- Purpose: carries a satellite antenna's mast out beside the chassis of a small robot, on its left.
- Datum: the mast's axis at the chassis plate's upper face; x outward, y rearward.
- Chassis plate: its edge runs at x = -46. M4 threads lie at (-54, 44) and (-54, -43).
- Mast foot: 104 mm across, standing on this part. It is held by three M4 screws from above on an 80 mm circle, one of them at y = +40. The antenna's lead passes down the axis through a rubber grommet for a 16 mm hole.
- A front tyre at full lock, with its axle rocked, comes to about y = -55 inboard of x = 5. On its way there it sweeps to about y = -59 at x = 13, -61 at x = 20 and -65 at x = 27, and it stays ahead of y = -65 further out.
- Nothing may pass x = 90.
- Load on the antenna: 150 N down, or 80 N sideways 143 mm above the datum.
- Dry rooms, 100 a year.

This is a short cantilever, so a flat plate is enough: 4 mm 5052, laser cut and powder coated, without a fold.

At the chassis edge the side push is the worse load: 80 N × 141 mm = 11.3 N·m, against 6.9 N·m from the 150 N. The plate is 107 mm wide there, and the stress is 40 MPa against a yield of 193 MPa. The two fixing screws sit 8 mm inside the edge and hold the heel down with about 700 N each. They are countersunk, which keeps the top flush beside the mast's foot.

The outline follows its neighbours. The front edge lies at y = -53, just enough for the 52 mm radius of the foot and still clear of the steered tyre. Outboard, where the tyre stays away, the edge runs forward to -63. The outer corners are cut off.

Three 5.4 mm holes take clinch nuts for the foot's screws, so nobody has to hold a nut underneath.

The part in build123d (millimetres):

```python
"""Left antenna shelf."""

import math
from build123d import *

CLEAR = {3: 3.4, 4: 4.5, 5: 5.5}  # ISO 273 medium
CLINCH_HOLE = {3: 4.2, 4: 5.4}
SUNK_HEAD = {3: 6.72, 4: 8.96}  # ISO 10642
WING_T = 4
WING = [(-62, 54), (48, 54), (62, 40), (62, -41), (36, -63), (8, -53), (-62, -53)]  # the front edge clears the steered tyre
WING_SCREWS, WING_BORE = [(-54, 44), (-54, -43)], 16
FOOT_PCD = 80


def circle_of(d, count, start=0):
    return [(d / 2 * math.cos(a := math.radians(start + 360 * k / count)), d / 2 * math.sin(a)) for k in range(count)]


def holes(points, d):
    """Round holes in the sketch that is open."""
    with Locations(*points):
        Circle(d / 2, mode=Mode.SUBTRACT)


FOOT_HOLES = circle_of(FOOT_PCD, 3, 90)
s = 1

with BuildPart() as wing:
    with BuildSketch() as outline:
        Polygon(*[(s * x, y) for x, y in WING], align=None)
        fillet(outline.vertices(), 2)
        holes(FOOT_HOLES, CLINCH_HOLE[4])
        holes([(0, 0)], WING_BORE)
    extrude(amount=WING_T)
    with Locations(*[(s * x, y, WING_T) for x, y in WING_SCREWS]):
        CounterSinkHole(CLEAR[4] / 2, SUNK_HEAD[4] / 2, counter_sink_angle=90)

result = wing.part
```
